Please design the rear body of a drive-bay blank filler. It guides the filler and holds it home. Seen from behind, measure from its flat front face, centreline and underside.

- Bay: 76.4 mm wide; 1 mm free above our 15 mm height, 0.2 mm below. Contacts below rise 0.7 mm past our underside.
- Stops: right at 161 mm, left at 166 mm.
- Side notches: 77.6 mm across, front edges at 127.5 mm. They should let go at 8 to 16 N.
- Connector: middle 50 mm, above 3 mm height, from 156 mm back.
- In front: a 0.2 mm screen, then a moulding with sockets 1.3 mm deep. Both have 4.8 mm holes at ±18.75 mm, height 7.5 mm, for 2.9 mm screws driven from behind.
- Air: two fields 12 x 8 mm, centred at ±9 mm, height 7.5 mm.

It carries a 100 N push to the stops and a 49 x 6.5 mm label. Air reaches 40 °C; plastics must be V-0. We need 200,000 a year.

The notches call for springs and the stops for a stiff frame. One PC-ABS V0 injection moulding gives both.

Each detent arm is 1 mm thick and 10.2 mm long, its crest 0.8 mm proud. Flush with the rail, its strain is 1.5 x 1 x 0.8 / 10.2² = 1.2%. The bay presses it 0.6 mm, giving 5.1 N. Over the 35° ramp, at friction 0.25, the pair lets go at about 12 N. The pockets are open right through, so they need no slides, and a rib stops each arm past flush.

The floor is 1.5 mm and the side walls 1.8 mm, braced by four gussets. The top is open for the core, the rear for connector and screwdriver. The left wall runs 5 mm further back to its stop. A 0.7 mm lead-in under the nose lifts it over the contacts below.

Spigots of 4.7 mm centre the screen and front moulding, leaving the screws only to clamp.

The part in FreeCAD (millimetres):

```python
"""Tray."""

import FreeCAD as App
import Part
from FreeCAD import Vector
from math import cos, radians, sin, tan

WIDTH, HEIGHT = 76, 15  # rails and floor slide in a bay that has its chassis maker's own sizes
HALF, MID = WIDTH / 2, HEIGHT / 2
DRAFT, SHUT_OFF = 0.5, 3  # the larger where steel shuts on steel, at the tray's mouth and the detents' tips
SLOPE = tan(radians(DRAFT))
EDGE_R, CORNER_R = 0.8, 0.5
PAST = 0.5  # how far a feature reaches past a drafted face
LENGTH, WALL, FLOOR, FRONT_WALL, FLOOR_R = 161, 1.8, 1.5, 2, 1.2
NOSE_L, NOSE_IN = 5, 0.4  # lead-in at the rear of each rail
NOSE_UP = 0.7  # and under the floor, where it meets the contacts below
END_W = 6  # the return on the right and the key on the left meet the bay's stop
MOUTH_R, SILL_ANGLE = 2, 4
KEY_L, KEY_WALL = 5, 1.3
KEY_FOOT = 1  # a strip of floor beside the key, on which the mould parts
KEY_WINDOW_W, KEY_WINDOW_H, KEY_WINDOW_Z = 2.2, 6, 10.5
POCKET_X, POCKET_FRONT, POCKET_REAR = 31.5, -121.2, -140
ARM_T, ARM_L, ARM_PROUD = 1, 10.2, 0.8  # detent arm: its crest snaps into a notch of the bay's guide
RAMP_L, RAMP_ANGLE = 3.4, 35
STOP_W, STOP_T, STOP_H, STOP_Y = 1.3, 1.3, 11, -126.2  # rib that catches the arm's tip just past flush
ARM_ROOT = POCKET_REAR + WALL
GUSSET_YS, GUSSET_W, GUSSET_H, GUSSET_T = (-50, -100), 8, 12, 1.1
WINDOW_W, WINDOW_H, WINDOW_PITCH = 12, 8, 18
EJECTOR_D, EJECTOR_DEPTH = 5, 0.1
EJECTORS = [(31.5, -44), (31.5, -74), (26.5, -130), (31.5, -154.5), (0, -154.5)]
WELL_D, WELL_DEPTH, WELL_Y = 5, 0.4, -LENGTH / 2  # keeps the gate's pip off the sliding face
PIP_D, PIP_H = 1.6, 0.3
SCREW_X, CLEAR_D = 18.75, 3.1
SCREW_PLACES = [(-SCREW_X, 0), (SCREW_X, 0)]
SPIGOT_D = 4.7
SPIGOT_L = 1.3


def left(points):
    """The right side's points, mirrored and in reverse order."""
    return [(-x, y) for x, y in reversed(points)]


def drafted(points, depth, drafts={}, rounded=(), radius=0):
    """A solid that hangs from an anticlockwise outline on the rim and narrows downward.

    Side i starts at point i and leans in by drafts[i], or else by DRAFT.
    The corners listed in rounded have the given radius at the rim.
    """
    count = len(points)
    ways = [(Vector(*points[(i + 1) % count]) - Vector(*points[i])).normalize() for i in range(count)]
    outlines = []
    for z in (HEIGHT, HEIGHT - depth):
        ins = [(HEIGHT - z) * tan(radians(drafts.get(i, DRAFT))) for i in range(count)]
        corners = []
        for i, (x, y) in enumerate(points):
            before, after = ways[i - 1], ways[i]
            shift = (after * ins[i - 1] - before * ins[i]) * (1 / before.cross(after).z)
            corner = Vector(x, y, z) + shift
            half_turn = before.getAngle(after) / 2
            r = radius - ins[i] if i in rounded else 0
            trim = r * tan(half_turn)
            middle = corner + (after - before).normalize() * (r * (1 / cos(half_turn) - 1))
            corners.append((corner - before * trim, middle, corner + after * trim))
        edges = []
        for i, (start, middle, end) in enumerate(corners):
            if i in rounded:
                edges.append(Part.Arc(start, middle, end).toShape())
            edges.append(Part.LineSegment(end, corners[(i + 1) % count][0]).toShape())
        outlines.append(edges)

    faces = [Part.Face(Part.Wire(edges)) for edges in outlines]
    for upper, lower in zip(*outlines):
        if isinstance(upper.Curve, Part.Line):
            a, b = [v.Point for v in upper.Vertexes]
            d, c = [v.Point for v in lower.Vertexes]
            faces.append(Part.Face(Part.makePolygon([a, b, c, d, a])))
        else:
            faces.append(Part.makeRuledSurface(upper, lower))
    return Part.makeSolid(Part.makeShell(faces))


def drafted_block(width, height, depth, place, angle, radius=0):
    """A drafted block with its wide end centred on place, turned about X by angle from facing up."""
    x, y = width / 2, height / 2
    block = drafted(
        [(-x, -y), (x, -y), (x, y), (-x, y)],
        depth,
        rounded=range(4) if radius else (),
        radius=radius,
    )
    block = block.translated(Vector(0, 0, -HEIGHT))
    return block.rotated(Vector(0, 0, 0), Vector(1, 0, 0), angle).translated(place)


def ramp(along, inward=0):
    """A point on the right detent's ramp, measured from the crest and inward from the ramp's face."""
    a = radians(RAMP_ANGLE)
    return HALF + ARM_PROUD - along * sin(a) - inward * cos(a), ARM_ROOT + ARM_L + along * cos(a) - inward * sin(a)


def tray_outside():
    """The tray before it is hollowed: rails, detent crests, lead-ins, key and gate well."""
    key_x, key_y = END_W + KEY_FOOT - HALF, -LENGTH - KEY_L
    gap = [ramp(RAMP_L + 0.1), (HALF, POCKET_FRONT - WALL + PAST)]
    rail = [(HALF, NOSE_L - LENGTH), (HALF, ARM_ROOT), ramp(0), *gap, (HALF, 0)]
    rear = [(NOSE_IN - HALF, key_y), (key_x, key_y), (key_x, -LENGTH), (HALF - NOSE_IN, -LENGTH)]
    outside = drafted(
        [*rail, *left(rail), *rear],
        HEIGHT,
        drafts={3: SHUT_OFF, 5: 0, 7: SHUT_OFF},  # the front face stays square: it clamps the screen
        rounded=(12, 15),
        radius=EDGE_R,
    )
    for x, y, width in ((-HALF, key_y, END_W + KEY_FOOT), (key_x - PAST, -LENGTH, WIDTH)):
        corner = Vector(x, y, 0)
        profile = Part.makePolygon([corner, Vector(x, y + NOSE_L, 0), Vector(x, y, NOSE_UP), corner])
        nose = Part.Face(profile).extrude(Vector(width, 0, 0))
        outside = outside.cut(nose)
    well = Part.makeCone(
        WELL_D / 2, WELL_D / 2 - WELL_DEPTH * tan(radians(60)), WELL_DEPTH, Vector(0, WELL_Y, 0)
    )
    pip = Part.makeCylinder(PIP_D / 2, PIP_H, Vector(0, WELL_Y, WELL_DEPTH - PIP_H))
    return outside.cut(well).fuse(pip)


def tray_room():
    """The tray's inside, which runs on into the key."""
    x, key_x, end_y, key_y = HALF - WALL, END_W - KEY_WALL - HALF, WALL - LENGTH, WALL - LENGTH - KEY_L
    side = [(x, POCKET_REAR), (POCKET_X, POCKET_REAR), (POCKET_X, POCKET_FRONT), (x, POCKET_FRONT), (x, -FRONT_WALL)]
    outline = [*side, *left(side), (-x, key_y), (key_x, key_y), (key_x, end_y), (x, end_y)]
    room = drafted(outline, HEIGHT - FLOOR)
    bottom = min(room.Faces, key=lambda f: f.CenterOfMass.z)
    room = room.makeFillet(FLOOR_R, bottom.Edges)
    upright = [e for e in room.Edges if abs(e.tangentAt((e.FirstParameter + e.LastParameter) / 2).z) > 0.99]
    return room.makeFillet(CORNER_R, upright)


def tray_mouth():
    """The opening between return and key. Its sill falls toward the rear."""
    top, height = WIDTH / 2 - END_W, HEIGHT + 1 - FLOOR
    foot = top - height * tan(radians(SHUT_OFF))
    section = Part.makePolygon(
        [Vector(-foot, 0), Vector(foot, 0), Vector(top, height), Vector(-top, height), Vector(-foot, 0)]
    )
    mouth = Part.Face(section).extrude(Vector(0, 0, 2 * KEY_L))
    sill_edges = [e for e in mouth.Edges if e.BoundBox.YMax < 0.1 and e.BoundBox.XLength < 0.1]
    mouth = mouth.makeFillet(MOUTH_R, sill_edges)
    mouth.Placement = App.Placement(
        Vector(0, WALL + FLOOR_R + PAST - LENGTH, FLOOR),
        App.Rotation(Vector(1, 0, 0), 90 + SILL_ANGLE),
    )
    return mouth


def tray_pocket():
    """The right pocket, open right through, which leaves the detent arm free."""
    x, y = POCKET_X + WALL, POCKET_FRONT - WALL
    knee, beyond = ramp(ARM_T * tan(radians(RAMP_ANGLE / 2)), ARM_T), (y - ramp(RAMP_L)[1]) / sin(radians(RAMP_ANGLE))
    return drafted(
        [(x, y), (x, ARM_ROOT), (HALF - ARM_T, ARM_ROOT), knee, ramp(RAMP_L, ARM_T), ramp(RAMP_L, -beyond)],
        HEIGHT,
        drafts={4: SHUT_OFF},
        rounded=(0, 1, 2),
        radius=CORNER_R,
    )


pocket = tray_pocket()
tray = tray_outside().cut(tray_room()).cut(tray_mouth()).cut(pocket)
tray = tray.cut(pocket.mirror(Vector(0, 0, 0), Vector(1, 0, 0)))

# Stop ribs behind the arms' tips
for x in (POCKET_X + WALL, -POCKET_X - WALL):
    tray = tray.fuse(drafted_block(2 * STOP_W, STOP_T, STOP_H, Vector(x, STOP_Y, 0), 180))

# Gussets
sections = []
for length, thickness, z in (
    (GUSSET_W + PAST, GUSSET_T, FLOOR),
    (PAST, GUSSET_T - 2 * GUSSET_H * SLOPE, FLOOR + GUSSET_H),
):
    y = thickness / 2
    sections.append(
        Part.makePolygon(
            [Vector(0, -y, z), Vector(length, -y, z), Vector(length, y, z), Vector(0, y, z), Vector(0, -y, z)]
        )
    )
gusset = Part.makeLoft(sections, True, True)
for s in (-1, 1):
    for y in GUSSET_YS:
        turned = gusset.rotated(Vector(0, 0, 0), Vector(0, 0, 1), 90 + s * 90)
        tray = tray.fuse(turned.translated(Vector(s * (HALF - WALL + PAST), y, 0)))

# Spigots
for x, z in SCREW_PLACES:
    spigot = Part.makeCone(
        SPIGOT_D / 2, SPIGOT_D / 2 - SPIGOT_L * SLOPE, SPIGOT_L, Vector(x, 0, MID + z), Vector(0, 1, 0)
    )
    tray = tray.fuse(spigot)

# Air windows and screw holes
through = SPIGOT_L + FRONT_WALL + PAST
for x in (-WINDOW_PITCH / 2, WINDOW_PITCH / 2):
    tray = tray.cut(drafted_block(WINDOW_W, WINDOW_H, through, Vector(x, SPIGOT_L, MID), -90, CORNER_R))
for x, z in SCREW_PLACES:
    hole = Part.makeCone(
        CLEAR_D / 2, CLEAR_D / 2 - through * SLOPE, through, Vector(x, SPIGOT_L, MID + z), Vector(0, -1, 0)
    )
    tray = tray.cut(hole)

# Window in the key's end
key_window = drafted_block(
    KEY_WINDOW_W,
    KEY_WINDOW_H,
    WALL + PAST,
    Vector((WALL + END_W - KEY_WALL) / 2 - HALF, -LENGTH - KEY_L, KEY_WINDOW_Z),
    90,
)
tray = tray.cut(key_window)

# Ejector marks
for x, y in EJECTORS + left(EJECTORS[:-1]):
    tray = tray.cut(Part.makeCylinder(EJECTOR_D / 2, EJECTOR_DEPTH, Vector(x, y, FLOOR - EJECTOR_DEPTH)))

result = tray.removeSplitter()
Part.show(result)
```
